- Function: the finger on a turning head that meets a fixed stop dog and ends the swing.
- Carrier: an upright steel plate, 10 thick. Its flat reaches 66 mm up from the lower edge, and may be slotted.
- Depths below that edge: the dog lies from 38 to 48 when in use. Parked, its top is at 62, and the finger must pass over it.
- A push-on polyurethane cap with a 3 mm floor will cover the finger's end.
- Load: 3.4 kN sideways at mid-dog, from a push of 200 N at the operator's grips.
- Quantity: 20 a year.

The dog pushes 43 mm below the plate's edge, so the finger bends with 3.4 kN x 43 mm = 146 N m. A 16 mm round bar would see 363 N/mm2, above the yield of S355. A 20 mm bar sees 186.

It reaches 55 mm below the edge. That covers the dog's full thickness with 7 mm to spare. With the cap's 3 mm floor it ends at 58, which leaves 4 mm over the parked dog.

Another 45 mm lies in the plate's slot, where two long weld seams take the bending. The whole length is 100.

Round bar suits a push-on cap and needs only two saw cuts. S355 welds without care and bends before it breaks, which is what a stop should do if a load is run into it too fast.

The part in OpenSCAD (millimetres):

```openscad
// Striker bar. Its lower end lies on z = 0, and the plate's lower edge comes at z = 55.

$fn = 96;

STRIKER_BAR = 20;
STRIKER_BAR_L = 100;

cylinder(h = STRIKER_BAR_L, d = STRIKER_BAR);
```
